- Limits how far a robot's waist can turn. The block rides on the turning body and runs against a fixed, buffered post.
- Datum: waist axis. The block's seat is an upright flat, about 88 × 48 mm, 230 mm from the axis.
- In the seat: two M12 threads, 26 mm deep, 24 mm either side of the middle; between them a 16 mm dowel stands out 15 mm.
- The post has a round buffer on each side, 25 mm across, centred 246.5 mm from the axis and 13 mm below the seat's middle. The buffers' faces lie 31 mm either side of the post's centreline.
- Contact must come 162° each way from the position opposite the post, flat on the buffer.
- Force: 20 kN from the drive, 37 kN in a crash.
- One per robot, 200 a year.

At 162° the block's middle is still 18° short of the post. If its ends are to meet the buffers flat, they must be bevelled by those 18°. The block is therefore a wedge, 84.5 mm wide at the seat and 104 mm at its outer face, which two angled saw cuts make from flat bar.

It is 30 mm thick, so it spans 230 to 260 mm from the axis and covers the whole buffer. At 50 mm high it also reaches below the buffer's middle, with the full 25 mm in contact to within half a millimetre.

The dowel takes the sideways force in a blind reamed hole: 37 kN over 16 × 15 mm is 154 MPa, which S235 bears. The two M12 screws hold the block to its seat. Their heads sink 13 mm into counterbores, which leaves 17 mm of steel under them and nothing standing proud.

CAD program (build123d, mm):

```python
"""Stop block. The origin is the middle of its seat, 230 mm from the waist axis; z points away from that axis, and y up."""

import math
from dataclasses import dataclass
from build123d import *

WAIST_STOP = 162
PAST_REAMER = 4  # a blind dowel hole is drilled this much deeper
CLEAR = {3: 3.4, 4: 4.5, 5: 5.5, 6: 6.6, 8: 9, 10: 11, 12: 13.5, 16: 17.5, 20: 22}
DOWN = (Align.CENTER, Align.CENTER, Align.MAX)
CENTRE = [(0, 0)]


def top(x, y, z):
    """A face that looks up. Like that of under(), its z points out of the metal."""
    return Plane((x, y, z), (1, 0, 0), (0, 0, 1))


def under(x, y, z):
    return Plane((x, y, z), (1, 0, 0), (0, 0, -1))


def sink(on, points, d, depth, above=0):
    with Locations(*[Location(on) * Pos(x, y, above) for x, y in points]):
        Cylinder(d / 2, depth + above, align=DOWN, mode=Mode.SUBTRACT)


@dataclass
class Drilled:
    on: Plane
    points: list
    d: float
    depth: float
    above: float = 0  # metal that stands above the face at the hole

    def cut(self):
        sink(self.on, self.points, self.d, self.depth, self.above)


class Sunk(Drilled):
    """A counterbore or spot face, with a flat floor."""


class Doweled(Drilled):
    """A blind H7 hole."""

    def cut(self):
        super().cut()
        sink(self.on, self.points, pilot_drill(self.d), self.depth + PAST_REAMER)


def pilot_drill(d):
    return d - (0.5 if d > 13 else 0.2)


def machine(*setups):
    for features in setups:
        for feature in features:
            feature.cut()


STOP_HOLES, STOP_DOWEL = [(-24, 0), (24, 0)], (16, 30)  # the dowel, 16 across and 30 long, takes the shear
BLOCK_W, BLOCK_H, BLOCK_T, BLOCK_BEVEL = 104, 50, 30, 180 - WAIST_STOP  # its ends meet the buffers square on
BLOCK_SUNK = Sunk(top(0, 0, BLOCK_T), STOP_HOLES, 20, 13)
BLOCK_CUTS = [Drilled(BLOCK_SUNK.on, STOP_HOLES, CLEAR[12], BLOCK_T), BLOCK_SUNK]
BLOCK_PIN = Doweled(under(0, 0, 0), CENTRE, STOP_DOWEL[0], STOP_DOWEL[1] / 2 + 1)


def stop_block_blank():
    root = BLOCK_W / 2 - BLOCK_T * math.tan(math.radians(BLOCK_BEVEL))
    with BuildPart() as blank:
        with BuildSketch(Plane.XZ):
            Polygon((-root, 0), (root, 0), (BLOCK_W / 2, BLOCK_T), (-BLOCK_W / 2, BLOCK_T), align=None)
        extrude(amount=BLOCK_H / 2, both=True)
    return blank.part


with BuildPart() as block:
    add(stop_block_blank())
    machine(BLOCK_CUTS, [BLOCK_PIN])

result = block.part
```
